This case holds the lower ends of a portable magnetic drill's gear shafts in 0.5 litre of oil, outdoors; 2,000 a year. From the motor's axis at the cover joint (x right, y back, z up, mm) its seats are: spindle (0, -22.5), with bearing 6005 on z -109, seal 40 x 5 below it and bearing 6006 on z -187; output shaft (20.6, 10.6), needle cup 24 x 12; middle shaft (-12.0, 30.5), bearing 6000; clutch shaft (-22.6, 6.2), bearing 608; fork rods of 6 at (38, -26) and (-38, 26). The slide clamps it on 65 mm diameter, z -194 to -167, four 4.8 mm screws enter from below at (±44, ±44), a 25 mm selector stem turns in each side at (±56, ∓13, -71), two 3 mm dowels at (±54.2, 0) place the cover, M10 x 1 plugs close the drain underneath at (23, 39) and the level hole in the back at (-16, 60.5, -23.5), an M8 x 1 breather sits at (16, 60.5, -8), a drift must reach the spindle's 8.2 x 27 slot at z -131.5, and the cutter pushes up with 2.5 kN.

A deep pot, open at the joint and narrowing to a neck, can be drawn from steel dies, and 2,000 a year pay for them. So it is a pressure die casting in A380, with walls of 3.2 mm at the joint that thicken downward with the draft. Only the two front corners, which draw in toward the neck, thin to 1.8 mm at the floor; over so short a stretch the die still fills. The bearing seats are cast under size and bored afterwards, as gears need truer centres than a die gives.

Ribs, 2.6 mm thick at their tops, tie the bearing bosses on the floor to each other and to the walls. Under the two small ball bearings the floor is sunk 0.6 mm inside a ledge, so only the outer rings touch.

The lower spindle bearing sits inside the clamped collar, between two circlip grooves of 58 mm. There the wall is 3.5 mm, and even the whole thrust gives only 2,500 N / 676 mm² = 3.7 MPa.

Notched corners let the four screws in from below, to seats 16 mm under the joint. A slot of 9 x 29 mm through the neck admits the drift.

CAD program (CadQuery, mm):

```python
"""Gearcase."""

import math
import cadquery as cq

X, Y, Z = cq.Vector(1, 0, 0), cq.Vector(0, 1, 0), cq.Vector(0, 0, 1)
SIDES = (1, -1)
SNUG = 0.005  # added to a ball bearing's seat, or taken off it, on each side
TIGHT = 0.03  # off the seat of a bought seal, needle cup, key or pin
DRAFT = 1
DEEP_DRAFT = 0.5  # outside of the long housings
LEAN = math.tan(math.radians(DRAFT))
DIE_STOCK = 0.5  # on the machined faces
SEAT_FLARE = (1.2, 3, 22)  # the cast lead-in of the bored seats: onto the diameter, depth, angle
SPINDLE_Y = -65
RING_LOW = 177
RING_TOP = 204
COLLAR_D = 65
MOTOR_Y, DRIVE_Z = -42.5, 371
CASE_FLATS, CASE_DIAGONAL, CASE_CORNER, CASE_LOW, CASE_EDGE, GASKET_T = 115, 138, 7, -113, 3, 0.5
CASE_FLOOR, CASE_WALL, CASE_RIB, KNOB_PAD_X, DIE_FILLET = CASE_LOW + 4, 3.2, 2.6, 51, 1
CHIN_Y, CHIN_D, FLUTE_D, FLUTE_EDGE = 6, 127, 12.5, 4.5
NECK_D, NECK_LOW, COLLAR_LOW = 68, RING_TOP + 0.9 - DRIVE_Z, RING_LOW - DRIVE_Z
CASE_SCREW_X, LUG_H = 44, 16
CASE_SCREWS = [(a * CASE_SCREW_X, b * CASE_SCREW_X) for a in SIDES for b in SIDES]
DOWEL_X = 54.2
DOWEL_D = 3
DOWEL_SUNK = 7
CASE_HOLE = 5.3
CASE_TOP, CASE_RIM = -0.8 * GASKET_T, 0.05  # the joint, and its face as cast
KNOB_Y, KNOB_Z, KNOB_SEAT, KNOB_D, KNOB_STEM, KNOB_SLANT = -13, -71, 56, 40, 25, 25
KNOB_WALL = 6.3
DETENT_R = 15.5
PLUG_AT, PLUG_THREAD, PLUG_SEAT_D, PLUG_BOSS_H = cq.Vector(23, 39, CASE_LOW + DIE_STOCK), (10, 1), 15, 4  # the drain, underneath and clear of the slide
PORT_X, PORT_Y, OIL_LEVEL = 16, CASE_FLATS / 2 + 3, -28  # the middle gear dips; the motor's pinion and the clutch stay above the oil
LEVEL_PLUG_AT = cq.Vector(-PORT_X, PORT_Y, OIL_LEVEL + (PLUG_THREAD[0] - PLUG_THREAD[1]) / 2)  # the case is filled here until it runs over
BREATHER_AT, BREATHER_THREAD, BREATHER_SEAT_D = cq.Vector(PORT_X, PORT_Y, -8), (8, 1), 14  # far from the clutch wheel's spray
PORTS = ((PLUG_AT, Z * -1, PLUG_SEAT_D, PLUG_THREAD), (LEVEL_PLUG_AT, Y, PLUG_SEAT_D, PLUG_THREAD), (BREATHER_AT, Y, BREATHER_SEAT_D, BREATHER_THREAD))
PIP_R, PIP_ANGLES = 27, (141, 57)  # a cast mark beside each selector
KNOB_SEAT_D, DIMPLE_D, NECK_SLOT_W, NECK_SLOT_H = KNOB_D + 4, 2.8, 9, 29
FIRST, HELIX = (0.8, 8, 47, 0.45), 20
A_LOW = (1, 12, 41, 0.5)
B_LOW = (1.25, 15, 46, 0.6)
FINAL = (1.5, 15, 37, 0.55)
DOWN = Z * -1


def centres(stage, helix=0):
    return stage[0] * (stage[1] + stage[2]) / 2 / math.cos(math.radians(helix))


def turn(v, angle):
    """A vector, turned about z."""
    c, s = math.cos(math.radians(angle)), math.sin(math.radians(angle))
    return cq.Vector(v.x * c - v.y * s, v.x * s + v.y * c, v.z)


def meeting(a, from_a, b, from_b):
    """The point at these distances from a and b, to the left of the way from a to b."""
    apart = (b - a).Length
    angle = math.acos((from_a**2 + apart**2 - from_b**2) / (2 * from_a * apart))
    return a + turn((b - a).normalized(), math.degrees(angle)) * from_a


MOTOR_AT, SPINDLE_AT = cq.Vector(0, 0, 0), cq.Vector(0, SPINDLE_Y - MOTOR_Y, 0)
OUTPUT_AT = SPINDLE_AT + turn(X, 58.2) * centres(FINAL)
CLUTCH_AT = MOTOR_AT + turn(X, 164.7) * centres(FIRST, HELIX)
MIDDLE_AT = meeting(CLUTCH_AT, centres(A_LOW), OUTPUT_AT, centres(B_LOW))
ROD_AT = cq.Vector(38, -26, 0)
ROD_D = 6
SEAT_TOP = CASE_FLOOR + 11
B608 = (8, 22, 7, 12.5)
B6000, B6005, B6006 = (10, 26, 8, 14.8), (25, 47, 12, 32), (30, 55, 13, 38)
HK1812 = (18, 24, 12, 24, 1)
SPINDLE_SEAL = (28, 40, 5)
SPINDLE_SEAL_Z = CASE_FLOOR - 1 - SPINDLE_SEAL[2]
SEAL_LEDGE = 1.5
NOSE_BEARING_Z = -187
BORE_CLIP = {55: (58, 2, 5, 6.8)}  # DIN 472
CASE_SEATS = ((MIDDLE_AT, B6000), (OUTPUT_AT, HK1812), (CLUTCH_AT, B608), (SPINDLE_AT, B6005))
SEAT_RELIEF, SEAT_LEDGE = 0.6, 2.5  # a ball bearing's outer ring stands on a ledge, and its inner ring is free
ROD_SEATS = [(ROD_AT * s, (0, ROD_D)) for s in SIDES]
NECK_GROOVE_D, NECK_GROOVE_W = BORE_CLIP[B6006[1]][0], BORE_CLIP[B6006[1]][1] + 0.15
NECK_GROOVES_Z, NOSE_SEAT_TOP = (NOSE_BEARING_Z - NECK_GROOVE_W, NOSE_BEARING_Z + B6006[2]), NOSE_BEARING_Z + B6006[2] + 1
NOSE_Z = 148
NOSE = NOSE_Z - DRIVE_Z
DRIFT_Z = 78
DRIFT_H = 27
NECK_SLOT_Z = NOSE + DRIFT_Z + DRIFT_H / 2


def post(d, at, length, way=Z):
    """A cylinder that starts at a point."""
    return cq.Solid.makeCylinder(d / 2, length, cq.Vector(at), way)


def boss(d, at, length, way=Z, draft=DRAFT):
    """A drafted cylinder, d across where it starts."""
    return cq.Solid.makeCone(d / 2, d / 2 - length * math.tan(math.radians(draft)), length, cq.Vector(at), way)


def rounded(r, *corners):
    return [(*corner, r) for corner in corners]


def rounded_rect(x, y, w, h, r):
    face = cq.Face.makeFromWires(cq.Workplane(origin=(x, y, 0)).rect(w, h).val())
    return face.fillet2D(r, face.Vertices())


def grown(plan, amount):
    """A plan with each of its faces offset."""
    return cq.Compound.makeCompound(
        [cq.Face.makeFromWires(wire) for face in plan.Faces() for wire in face.outerWire().offset2D(amount)]
    )


def without(plan, *tools):
    """A plan with other faces cut away."""
    for tool in tools:
        plan = plan.cut(tool)
    return plan.clean()


def barrel(flats, diagonal, r):
    """The drive unit's section: a square with bowed sides and round corners."""
    reach, half = diagonal / 2 - r, flats / 2 - r
    behind = (reach**2 - half**2) / (2 * half - math.sqrt(2) * reach)
    corner, centre = turn(X, 45) * reach, X * -behind
    end = corner + (corner - centre).normalized() * r
    side = (cq.Vector(end.x, -end.y, 0), X * (flats / 2), end)
    bend = (end, corner.normalized() * (diagonal / 2), cq.Vector(end.y, end.x, 0))
    edges = [
        cq.Edge.makeThreePointArc(*(turn(p, angle) for p in arc))
        for angle in range(0, 360, 90)
        for arc in (side, bend)
    ]
    return cq.Face.makeFromWires(cq.Wire.assembleEdges(edges))


def turned(*profile):
    """A closed profile of (diameter, z) or (diameter, z, corner radius), turned about z."""
    points = [cq.Vector(p[0] / 2, 0, p[1]) for p in profile]
    face = cq.Face.makeFromWires(cq.Wire.makePolygon(points, close=True))
    for point, p in zip(points, profile):
        if len(p) > 2:
            face = face.fillet2D(p[2], [v for v in face.Vertices() if (v.Center() - point).Length < 1e-5])
    return cq.Workplane(obj=cq.Solid.revolve(face, 360.0, cq.Vector(0, 0, 0), Z))


def sunk(section, top, floor, draft, edge=0):
    """A cast body or pocket that narrows from its section at top down to its rounded floor."""
    body = cq.Workplane().newObject(section.Faces()).extrude(top - floor, taper=draft)
    if edge:
        body = body.faces(">Z").edges().fillet(edge)
    return body.mirror("XY").translate((0, 0, top))


def web(start, end, width):
    """A rib's plan, between two points."""
    start, end = cq.Vector(start), cq.Vector(end)
    middle, way = (start + end) * 0.5, end - start
    slot = cq.Workplane(origin=middle.toTuple()).slot2D(way.Length + width, width, math.degrees(math.atan2(way.y, way.x)))
    return cq.Face.makeFromWires(slot.val())


def seat_d(size):
    """H7 for the ball bearings that come in on their shafts, M7 for the spindle's; all else is pressed in harder."""
    if size in (B608, B6000):
        return size[1] + 2 * SNUG
    return size[1] - (2 * SNUG if size in (B6005, B6006) else TIGHT)


def seat_floor(size):
    """In the gearcase, where the output shaft's long cup reaches deepest."""
    return SEAT_TOP - size[2] if size == HK1812 else CASE_FLOOR


def cored_seat(d, at, depth, way):
    flare, flare_depth, flare_angle = SEAT_FLARE
    return cq.Workplane(obj=boss(d - 2 * DIE_STOCK, at, depth, way, 2)).union(
        cq.Workplane(obj=boss(d + flare, at, flare_depth, way, flare_angle))
    )


def flutes(inset):
    """The notch that each corner of the gearcase has under its screw."""
    pitch = 2 * CASE_SCREW_X - FLUTE_D + 30
    return [
        rounded_rect(a * pitch / 2, b * pitch / 2, 30 + 2 * inset, 30 + 2 * inset, FLUTE_D / 2 + inset)
        for a in SIDES
        for b in SIDES
    ]


def case_window(inset=0):
    """The gearcase's inside at the joint, with a flat pad behind each selector."""
    corner = 9
    window = grown(barrel(CASE_FLATS, CASE_DIAGONAL, CASE_CORNER), -CASE_WALL - corner)
    pads = [rounded_rect(s * (KNOB_PAD_X - corner + 40 / 2), s * 2 * KNOB_Y, 40, 96, 2 * corner) for s in SIDES]
    return grown(without(window, *flutes(CASE_WALL + corner), *pads), corner - inset)


def floor_pockets(inset):
    """What the bearing bosses and their ribs leave open of the gearcase's floor."""
    corner, wall = 1.6, CASE_FLATS / 2
    ribs = (
        (OUTPUT_AT, MIDDLE_AT), (OUTPUT_AT, (wall, OUTPUT_AT.y)), (OUTPUT_AT, CASE_SCREWS[0]), (MIDDLE_AT, (MIDDLE_AT.x, wall)), (CLUTCH_AT, (-wall, 0)), (CLUTCH_AT, ROD_AT * -1), (CLUTCH_AT, MIDDLE_AT),
        (SPINDLE_AT, (0, -wall)), (SPINDLE_AT, (-wall, SPINDLE_AT.y)), (SPINDLE_AT, ROD_AT), (ROD_AT, CASE_SCREWS[1]), (ROD_AT * -1, CASE_SCREWS[2]),
    )
    bosses = [
        cq.Face.makeFromWires(cq.Wire.makeCircle(size[1] / 2 + (CASE_WALL if size[0] else CASE_RIB) + corner, at, Z))
        for at, size in (*CASE_SEATS, *ROD_SEATS)
    ]
    webs = [web(start, end, CASE_RIB + 2 * corner) for start, end in ribs]
    return grown(without(case_window(inset + corner), *bosses, *webs), corner)


def gearcase_room():
    room = sunk(case_window(), CASE_RIM, SEAT_TOP, DRAFT)
    room = room.union(sunk(floor_pockets((CASE_RIM - SEAT_TOP) * LEAN), SEAT_TOP, CASE_FLOOR, 2.5 * DRAFT, DIE_FILLET))
    return room.cut(boss(PLUG_SEAT_D, (PLUG_AT.x, PLUG_AT.y, CASE_FLOOR), PLUG_BOSS_H, draft=10))


def gearcase_skin():
    flange = barrel(CASE_FLATS, CASE_DIAGONAL, CASE_CORNER)
    fluted = grown(without(grown(flange, -FLUTE_EDGE), *flutes(FLUTE_EDGE)), FLUTE_EDGE)
    chin = turned((0, CASE_RIM), (CHIN_D + 27, CASE_RIM), (CHIN_D + 8, -62, 200), (CHIN_D, CASE_LOW, 5), (0, CASE_LOW))
    return (
        sunk(flange, CASE_RIM, -LUG_H, DEEP_DRAFT)
        .union(sunk(fluted, CASE_RIM, CASE_LOW, DEEP_DRAFT, CASE_EDGE))
        .intersect(chin.translate((0, CHIN_Y, 0)))  # the front corners draw in toward the neck
    )


def neck_core():
    """It reaches up round the seal's boss."""
    mouth, seat, roof, seal_boss = COLLAR_LOW - DIE_STOCK, B6006[1] - DIE_STOCK, CASE_FLOOR - CASE_WALL, SPINDLE_SEAL_Z - SEAL_LEDGE
    return turned(
        (0, mouth), (seat + 2.5, mouth), (seat, mouth + 1.5),
        *rounded(DIE_FILLET, (seat - 2 * (roof - COLLAR_LOW) * LEAN, roof), (SPINDLE_SEAL[1] + 5.5, roof), (SPINDLE_SEAL[1] + 5, seal_boss)), (0, seal_boss),
    )


def knob_plane(side):
    """A selector's seat on the gearcase: z points out, x down."""
    return cq.Plane(origin=(side * KNOB_SEAT, side * KNOB_Y, KNOB_Z), xDir=(0, 0, -1), normal=(side, 0, 0))


def gearcase_casting():
    case = gearcase_skin()
    case = case.union(cq.Workplane(obj=boss(NECK_D, SPINDLE_AT + Z * CASE_FLOOR, CASE_FLOOR - NECK_LOW, DOWN, DEEP_DRAFT)))
    case = case.union(cq.Workplane(obj=boss(COLLAR_D + 3 * DIE_STOCK, SPINDLE_AT + Z * NECK_LOW, NECK_LOW - COLLAR_LOW + DIE_STOCK, DOWN, DEEP_DRAFT)))
    for seat, angle in zip(map(knob_plane, SIDES), PIP_ANGLES):
        case = case.union(cq.Workplane(obj=boss(KNOB_D + 6, seat.origin - seat.zDir * 7, 7 + DIE_STOCK, seat.zDir, 14)))
        pip = seat.toWorldCoords(turn(X, angle) * PIP_R)
        case = case.union(cq.Workplane(obj=boss(6, pip - seat.zDir, 2.8, seat.zDir, 35)))
    for at, way, seat, _ in PORTS[1:]:
        case = case.union(cq.Workplane(obj=boss(seat, at - way * 7, 7 + DIE_STOCK, way, 2 * DRAFT)))
    case = case.cut(gearcase_room())
    for x, y in CASE_SCREWS:
        case = case.cut(boss(CASE_HOLE + 1, (x, y, CASE_RIM), LUG_H + 1, DOWN, 2))
    case = case.cut(neck_core().translate(SPINDLE_AT))
    case = case.cut(boss(SPINDLE_SEAL[0] + 6, SPINDLE_AT + Z * CASE_FLOOR, 12, DOWN, 3))
    case = case.cut(cored_seat(SPINDLE_SEAL[1], SPINDLE_AT + Z * (CASE_FLOOR + DIE_STOCK), CASE_FLOOR - SPINDLE_SEAL_Z, DOWN))
    for at, size in (*CASE_SEATS, *ROD_SEATS):
        case = case.cut(cored_seat(size[1], at + Z * SEAT_TOP, SEAT_TOP - seat_floor(size) - DIE_STOCK, DOWN))
    for seat in map(knob_plane, SIDES):
        case = case.cut(cored_seat(KNOB_STEM, seat.origin + seat.zDir, KNOB_WALL + 2, seat.zDir * -1))
    return case


def collar_room():
    """What is cut away round the collar that the slide clamps."""
    return turned((0, COLLAR_LOW), (COLLAR_D - 2, COLLAR_LOW), (COLLAR_D, COLLAR_LOW + 1), (COLLAR_D, NECK_LOW), (NECK_D, NECK_LOW), (NECK_D, COLLAR_LOW - 1), (0, COLLAR_LOW - 1))


case = gearcase_casting()
case = case.cut(post(2 * CASE_FLATS, Z * CASE_TOP, 1))
case = case.cut(collar_room().translate(SPINDLE_AT))
case = case.cut(post(seat_d(B6006), SPINDLE_AT + Z * COLLAR_LOW, NOSE_SEAT_TOP - COLLAR_LOW))
for z in NECK_GROOVES_Z:
    case = case.cut(post(NECK_GROOVE_D, SPINDLE_AT + Z * z, NECK_GROOVE_W))
case = case.cut(post(seat_d(SPINDLE_SEAL), SPINDLE_AT + Z * CASE_FLOOR, CASE_FLOOR - SPINDLE_SEAL_Z, DOWN))
for at, size in (*CASE_SEATS, *ROD_SEATS):
    case = case.cut(post(seat_d(size), at + Z * SEAT_TOP, SEAT_TOP - seat_floor(size), DOWN))
for at, size in CASE_SEATS[::2]:
    case = case.cut(post(size[1] - 2 * SEAT_LEDGE, at + Z * CASE_FLOOR, SEAT_RELIEF, DOWN))
case = case.cut(
    cq.Workplane("YZ", origin=(0, SPINDLE_AT.y, NECK_SLOT_Z)).slot2D(NECK_SLOT_H, NECK_SLOT_W, 90).extrude(NECK_D, both=True)
)  # for the drift
for seat in map(knob_plane, SIDES):
    inward = seat.zDir * -1
    case = case.cut(post(KNOB_STEM, seat.origin + seat.zDir, KNOB_WALL + 2, inward))
    case = case.cut(post(KNOB_SEAT_D, seat.origin, 5, seat.zDir))
    for end in SIDES:
        dimple = seat.toWorldCoords(turn(X, -KNOB_SLANT) * (end * DETENT_R))
        case = case.cut(boss(DIMPLE_D, dimple, DIMPLE_D / 2 - 0.1, inward, 45))
for s in SIDES:
    case = case.cut(post(DOWEL_D - TIGHT, (s * DOWEL_X, 0, 0), DOWEL_SUNK, DOWN))
for at, way, seat, (d, _) in PORTS:
    case = case.cut(post(seat, at, 1, way))
    case = case.cut(post(d, at, 10, way * -1))

result = case
```
